All wiring on a serving robot's rear torso shell ends in one round panel socket, and this part holds that socket inside the shell. The socket has an M20 thread, a 24 mm flange and a nut 23 mm across flats. Its axis runs sideways, parallel to the shell's flat inner face and 24 mm from it. A loudspeaker's frame on the same face begins 15 mm above the axis. The shell is painted 3 mm ABS and must show no screws here. A technician plugs and unplugs the cable along the axis; allow 50 N. The need is 60 a year.

No screws may show, so the holder is glued on, and ABS suits an ABS shell. It is an angle with an eye: an ideal small print, with no tool to pay for.

The eye is 31 mm across and 4 mm thick, with a 20.4 mm hole, so flange and nut both lie fully on it. The foot is 44 x 20 mm, which gives 880 mm² of glue. It runs along the socket's axis, the direction in which the plug pulls. It is shifted up by 3 mm from the axis and still ends 2 mm below the loudspeaker.

A 50 N pull bends the 20 x 4 mm arm at the foot: 50 x 19.8 / 53 mm³ = 19 MPa, which printed ABS should bear. A 5 mm radius in the inner corner eases the stress where the arm would otherwise crack.

The part in build123d (millimetres):

```python
"""Back holder. An eye for the socket, on a foot that is bonded to the flat of the torso's back; z is the socket's axis, x points up, and the foot lies towards +y."""

from build123d import *

WALL = 3
BOND = 0.2
BACK_SOCKET, BACK_SOCKET_D = (16, 70, 917), 20  # GX20, for all that the torso's back carries
BACK_FOOT, BACK_FOOT_Z, BACK_HOLDER_D, BACK_HOLDER_T, BACK_HOLDER_R = (44, 20), 920, 31, 4, 5  # its holder, bonded under the speaker
SOCKET_PLAY = 0.4
BACK_Y = 97
UP = (Align.CENTER, Align.CENTER, Align.MIN)
FAR = 2000


def slab(x=(-FAR, FAR), y=(-FAR, FAR), z=(-FAR, FAR)):
    """All that lies between these bounds."""
    return Solid.make_box(*(abs(b - a) for a, b in (x, y, z)), Plane((min(x), min(y), min(z))))


wall, rise = BACK_Y - WALL - BOND - BACK_SOCKET[1], BACK_FOOT_Z - BACK_SOCKET[2]
foot = (rise - BACK_FOOT[1] / 2, rise + BACK_FOOT[1] / 2)
with BuildPart() as holder:
    add([slab(foot, (wall - BACK_HOLDER_T, wall), (0, BACK_FOOT[0])), slab(foot, (0, wall), (0, BACK_HOLDER_T))])
    fillet(holder.edges().filter_by(Axis.X).sort_by_distance((rise, wall - BACK_HOLDER_T, BACK_HOLDER_T))[0], BACK_HOLDER_R)
    Cylinder(BACK_HOLDER_D / 2, BACK_HOLDER_T, align=UP)
    Hole((BACK_SOCKET_D + SOCKET_PLAY) / 2)

result = holder.part
```
